A robot vacuum cleaner's brush roller is driven from one end and lifts out for cleaning. This piece closes the roller's tube at that end and takes the torque. Datum: the tube's end face, z outward along the axis; mm.
- Tube: bore 10, slightly tapered, with one keyway 2.4 wide to radius 6.4 and 7 deep.
- Two rubber blades lie in grooved rails of diameter 20.4. Their feet must not creep out endwise.
- Drive socket: 5.15 square, from z 4 to z 10. Its mouth is 6.25 square and narrows at 14 degrees.
- A felt washer, 6.6 x 16 x 1.5, needs a seat on this piece, and is fitted over the drive.
- 0.04 N m at 1,200 rpm, 0.15 N m in a jam.
- The roller is tilted as it leaves the socket.
- 100,000 a year.

The socket sets the form: a 5 mm square peg, slightly drafted, with about 0.2 mm of play. From z 7.7 to its tip at 9.3 the peg tapers at 14 degrees, like the socket's mouth, so the roller can tilt on its way out. With its corners rounded to 0.7 mm it measures 6.5 mm across the diagonal and passes through the felt.

I mould it in nylon, which is tough enough for the shock of a jam. At 0.15 N m the peg's torsion is 150 / (0.208 x 4.9³) = 6.1 MPa.

Inside the tube, a plug 9 mm long centres the piece. It has 0.05 mm of play and would slip out, so it is glued in. A key 6.5 mm long takes the torque: 26 N on its flank is about 3 MPa.

Between peg and plug sits a flange of 23 mm. Its outer face is the washer's seat, and a skirt 2 mm deep reaches over the rails and shuts in the blades' feet. Plug and peg are cored, which keeps the walls near 2 mm or less.

The model, in CadQuery:

```python
"""Roller drive end. Its square is crowned, so that the roller tilts out of the gear's flared socket."""

import math
import cadquery as cq

DRAFT = 0.6
ROLLER_SQUARE = 5
RAIL_R = 10.2
CORE_BORE = 10
CORE_KEY = (2.4, 6.4)
SQUARE_FLARE = 14


def narrowing(length, draft=DRAFT):
    """How far a drafted wall leans over a length."""
    return length * math.tan(math.radians(draft))


def turned(points):
    """A solid of revolution about Z, from its half section (radius, z)."""
    return cq.Workplane("XZ").polyline(points).close().revolve(360, (0, 0), (0, 1))


def square(size, r=0.7):
    return cq.Sketch().rect(size, size).vertices().fillet(r)


def roller_end(features, hollows):
    """A keyed plug for the core; its flange stands on z = 0, and its skirt shuts the blades' feet in their grooves."""
    flange_r = RAIL_R + 1.3
    skirt_r = RAIL_R + 0.05
    plug_r = (CORE_BORE - 0.05) / 2
    end = turned([
        (0, 2),
        (flange_r, 2),
        (flange_r - narrowing(4), -2),
        (skirt_r + narrowing(2), -2),
        (skirt_r, 0),
        (plug_r, 0),
        (plug_r - narrowing(9, 0.55), -9),
        (0, -9),
    ])
    key = (
        cq.Workplane("XY", origin=(CORE_KEY[1] / 2, 0, 0))
        .rect(CORE_KEY[1] - 0.1, CORE_KEY[0] - 0.1)
        .extrude(-6.5, taper=DRAFT)
    )
    end = end.union(key)
    for feature in features:
        end = end.union(feature)
    return end.cut(hollows)


crown = ROLLER_SQUARE - 2 * 6.7 * math.tan(math.radians(DRAFT))

drive = cq.Workplane("XY", origin=(0, 0, 1)).placeSketch(square(ROLLER_SQUARE)).extrude(6.7, taper=DRAFT)
tip = cq.Workplane("XY", origin=(0, 0, 7.7)).placeSketch(square(crown, 0.63)).extrude(1.6, taper=SQUARE_FLARE)
bore = turned([(0, -9), (3.2, -9), (3.2 - narrowing(9), 0), (1, 0), (1, 7.5), (0, 7.5)])

result = roller_end([drive, tip], bore)
```
